- Carries drive from a toy's gearbox out to a pinion on each side. Children pull it out and push it back by hand.
- Datum: the body's middle plane; the shaft is symmetrical about it.
- Inside, a gear drives it through a hexagonal hole 2.6 mm across flats, from 0 to 6 mm on one side.
- Each side pinion has the same hexagonal hole from 12.7 to 17.8 mm. Its two spring beads sit at 23.0 to 24.0 mm and reach in to 0.9 mm from the axis. They must hold the pinion against a light pull and let go at about 15 N.
- A wheel's web turns past the ends, 28 mm out.
- 3.2 mN m at up to 148 rpm, 17 mN m when a wheel is held on battery; dry, handled often.
- One per toy, 100,000 a year.

The holes call for a hexagon 2.5 mm across flats, 0.1 mm loose. Drawn hexagon wire already has that section, so only the ends need work: cut to length, chamfer and groove. Steel C10C turns well enough, and nickel plating protects it from damp hands. Torsion is about 6 MPa at most (16 × 17 / (π × 2.5³)), so strength does not decide the size.

The grooves lie at 22.9 to 24.0 mm and are 1.7 mm in diameter. The beads drop in with 0.1 mm of end play and 0.05 mm over the groove's floor. No torque passes through the grooves, because the pinions grip further in.

A 1 mm land remains beyond each groove, which makes the shaft 50 mm long and leaves 3 mm to the wheels. The 0.5 mm end chamfers help a child find the holes.

CAD program (CadQuery, mm):

```python
"""Output shaft, along z from one end at z = 0; the body's middle plane lies at z = 25."""

from math import sqrt
import cadquery as cq

HEX = 2.5
OUTPUT_L = 50
GROOVE_D = 1.7
GROOVE_W = 1.1
OUTPUT_LAND = 1
SHAFT_CHAMFER = 0.5

length = OUTPUT_L
land = OUTPUT_LAND

section = cq.Workplane("XY").polygon(6, 2 * HEX / sqrt(3)).extrude(length)
corner = HEX / sqrt(3) + 0.01
end = [
    (0, 0),
    (corner - SHAFT_CHAMFER, 0),
    (corner, SHAFT_CHAMFER),
    (corner, land),
    (GROOVE_D / 2, land),
    (GROOVE_D / 2, land + GROOVE_W),
    (corner, land + GROOVE_W),
]
shaft = (
    cq.Workplane("XZ")
    .polyline(end + [(r, length - z) for r, z in end[::-1]])
    .close()
    .revolve(360, (0, 0), (0, 1))
    .intersect(section)
)

result = shaft
```
